Please design the piece that holds one arm of a six-rotor drone in its frame; 1,200 a year.

Datum: the arm tube's inner end and axis, x outwards, y sideways, z up. The tube is 30 mm outside with a 1 mm wall. It has a 4.3 mm hole in its -y wall at x = 19. The frame is two flat plates with inner faces at z = ±18. Each has 3.4 mm holes at x = 7 and 31, y = ±16. The upper plate has another at x = 19, y = 19, for a hex key. A cover leaves room up to x = 46.

At x = 442 the tube carries either 85 N upwards or 100 N sideways. During assembly the fitter must be able to turn the tube by half a degree each way to level the motor, then fix it. Wires leave through the tube's inner end. It works outdoors, near crop spray.

The tube has to turn a little and then hold 42 N·m, so I clamp it in a split block. The block is milled from 6061-T6, 38 mm long, 46 mm wide and 36 mm high, which fills the gap between the plates.

The 30.1 mm bore runs right through for the wires. A 1.5 mm slit opens one side, and an M3 screw at x = 19, y = 19 closes it. Its head sits in a 6 mm bore under the plate's key hole. An M4 screw from the other side enters the tube's 4.3 mm hole. Its 0.15 mm of play each way, at 15 mm radius, is the half degree for levelling.

Four M3 threads, 7 mm deep, take the screws of each plate. The upward load gives 85 × 0.423 = 36 N·m at the block's middle. Over 36 mm of height that is 1,000 N per plate, or 250 N per screw.

The part in CadQuery (millimetres):

```python
"""Arm root."""

import cadquery as cq

PITCH = {3: 0.5, 4: 0.7, 5: 0.8, 6: 1, 8: 1.25}
CLEAR = {3: 3.4, 4: 4.5}
LEAD_IN = 0.4
TUBE_BORE = 30.1
SLIT = 1.5
ROOT_L, ROOT_W, ROOT_H, ROOT_CORNER = 38, 46, 36, 2
ROOT_SCREWS = [(x, y) for x in (7, 31) for y in (-16, 16)]
ROOT_TAP, ROOT_PINCH_Y, ROOT_PINCH_SEAT, ROOT_PINCH_BORE, ROOT_PINCH_TAP = 7, 19, 9, 6, 12


def hole(body, plane, at, d, depth):
    return body.copyWorkplane(cq.Workplane(plane, origin=at)).circle(d / 2).cutBlind(depth)


def tapped(body, at, way, d, depth):
    """A blind thread with its core hole three pitches deeper."""
    body = hole(body, "XY", at, d, way * depth)
    return hole(body, "XY", at, d - PITCH[d], way * (depth + 3 * PITCH[d]))


root = (
    cq.Workplane("YZ")
    .rect(ROOT_W, ROOT_H)
    .extrude(ROOT_L)
    .edges("|X")
    .fillet(ROOT_CORNER)
    .faces(">X")
    .workplane()
    .hole(TUBE_BORE)
    .faces(">X")
    .edges(cq.selectors.RadiusNthSelector(-1))
    .chamfer(LEAD_IN)
    .cut(cq.Workplane("XY").box(ROOT_L, ROOT_W, SLIT, centered=(False, False, True)))
)
for x, y in ROOT_SCREWS:
    for side in (-1, 1):
        root = tapped(root, (x, y, side * ROOT_H / 2), -side, 3, ROOT_TAP)
root = hole(root, "XY", (ROOT_L / 2, ROOT_PINCH_Y, ROOT_PINCH_SEAT), ROOT_PINCH_BORE, ROOT_H)
root = hole(root, "XY", (ROOT_L / 2, ROOT_PINCH_Y, 0), CLEAR[3], ROOT_H)
root = tapped(root, (ROOT_L / 2, ROOT_PINCH_Y, 0), -1, 3, ROOT_PINCH_TAP)
root = hole(root, "XZ", (ROOT_L / 2, 0, 0), 4, ROOT_W)  # for the screw that clocks the tube

result = root
```
